- Closes the front of an electric actuator, guides its rod and joins it to the yoke that carries it.
- Datum: the motor case's front face, on the rod's axis.
- Case: 100 mm square, with a 90 mm bore and M8 threads at (±38, ±38). Two bearings lie in the bore, their outer rings starting 12 mm behind the datum; the head must clamp them.
- Shaft nut and tab washer, 74 mm across, turn inside that bore; the shaft's end comes 5 mm ahead of the datum.
- Yoke: its rear face is 35 mm ahead, with a 48 mm centring bore and M10 screws at (±36, ±22) that reach 15 mm past that face.
- A bronze guide, 36 mm outside and 31 mm long behind its flange, is pressed in from the front for the 25 mm rod. The flange, 42 mm across and 4 mm thick, stops on the head's front end; the rod's seal sits in the guide.
- Pull between case and yoke: up to 34 kN. Grease stays in, water out.
- 150 a year.

Everything here must share one axis: guide, bearings and yoke. The head is therefore turned from both ends of a square 6061 bar, then drilled, and anodised black.

At the rear, a 12 mm spigot enters the case and presses on the bearings' outer rings. The flange ahead of it stops 0.6 mm short of the case, so the four M8 screws clamp the rings and not the case. A groove in the spigot holds an O-ring of 2 mm cord. Inside, a 76 mm recess, 23 mm deep, clears the nut and its washer.

At the front, a 48 mm nose, 7 mm long, centres the yoke. The 36 mm bore for the guide runs from there to the recess, 31 mm, the guide's full length behind its flange.

The pull of 34 kN is 8.5 kN a screw. The yoke's M10 engage 15 mm of the 18 mm of thread in the aluminium. The M8 heads are sunk 9 mm, so that the front face stays flat for the yoke.

The part in CadQuery (millimetres):

```python
"""Front head. z runs to the rear on the rod's axis; the motor case's front face lies at z = 63."""

import cadquery as cq

PITCH = {3: 0.5, 4: 0.7, 5: 0.8, 6: 1, 8: 1.25, 10: 1.5, 12: 1.75}
CLEAR = {3: 3.4, 4: 4.5, 5: 5.5, 6: 6.6, 8: 9, 10: 11, 12: 13.5}
HEAD_ROOM = {4: 8, 5: 9.5, 6: 11, 8: 14, 10: 18, 12: 20}
PLAY = 0.04  # taken off pins and spigots
LEAD_IN = 0.5
RING_DEPTH, RING_WIDTH = 1.5, 2.7  # grooves for O-rings of 2 mm cord
YOKE_SCREWS = [(x, y) for x in (-36, 36) for y in (-22, 22)]
BODY, BODY_R, TIE = 100, 9, 38
HEAD_S = 28
CASE_S = 63
BEARING_OD = 90
NOSE_D, NOSE_L, HEAD_SPIGOT, HEAD_RECESS, HEAD_RECESS_L = 48, 7, 12, 76, 23
HEAD_GAP = 0.6  # under the head's flange, so that its screws clamp the bearings' outer rings
GUIDE_OD = 36
GUIDE_L = 31
BEARING_S = CASE_S + HEAD_SPIGOT

TIES = [(a * TIE, b * TIE) for a in (-1, 1) for b in (-1, 1)]
HEAD_RING_S = CASE_S + HEAD_SPIGOT / 2


def turned(points):
    """Revolves a half section (radius, z) about z."""
    return cq.Workplane("XZ").polyline(points).close().revolve(360, (0, 0), (0, 1))


def tapped(body, d, depth):
    """Blind threads, with their core holes three pitches deeper."""
    pitch = PITCH[d]
    return body.cboreHole(round(d - pitch, 1), d, depth, depth + 3 * pitch)


def sunk(body, screw, depth, sink):
    """Clearance holes and counterbores for socket cap screws."""
    return body.cboreHole(CLEAR[screw], HEAD_ROOM[screw], sink, depth)


def square_body(z0, z1):
    return (
        cq.Workplane("XY", origin=(0, 0, z0))
        .box(BODY, BODY, z1 - z0, centered=(True, True, False))
        .edges("|Z")
        .fillet(BODY_R)
    )


def make_front_head():
    nose_r, spigot, tip, flange = (NOSE_D - PLAY) / 2, (BEARING_OD - PLAY) / 2, HEAD_S - NOSE_L, CASE_S - HEAD_GAP
    groove_r = BEARING_OD / 2 - RING_DEPTH
    groove_z0, groove_z1 = HEAD_RING_S - RING_WIDTH / 2, HEAD_RING_S + RING_WIDTH / 2

    # nose and spigot, with the O-ring groove
    core = turned([
        (0, tip), (nose_r - 1, tip), (nose_r, tip + 1), (nose_r, flange), (spigot, flange),
        (spigot, groove_z0), (groove_r, groove_z0), (groove_r, groove_z1), (spigot, groove_z1),
        (spigot, BEARING_S - 1), (spigot - 1, BEARING_S), (0, BEARING_S),
    ])

    # H7 bores for the guide and the recess, with a lead-in at each mouth
    guide_r, recess_r = GUIDE_OD / 2, HEAD_RECESS / 2
    recess_z = BEARING_S - HEAD_RECESS_L
    guide = turned([
        (0, tip), (guide_r + LEAD_IN, tip), (guide_r, tip + LEAD_IN), (guide_r, tip + GUIDE_L), (0, tip + GUIDE_L),
    ])
    recess = turned([
        (0, recess_z), (recess_r, recess_z), (recess_r, BEARING_S - LEAD_IN), (recess_r + LEAD_IN, BEARING_S), (0, BEARING_S),
    ])

    head = square_body(HEAD_S, flange).union(core).cut(recess).cut(guide)

    # screw holes from the front face
    front = cq.Workplane(cq.Plane(origin=(0, 0, HEAD_S), xDir=(1, 0, 0), normal=(0, 0, -1)))
    head = sunk(head.copyWorkplane(front).pushPoints(TIES), 8, CASE_S - HEAD_S, 9)
    head = tapped(head.copyWorkplane(front).pushPoints(YOKE_SCREWS), 10, 18)
    return head


result = make_front_head()
```
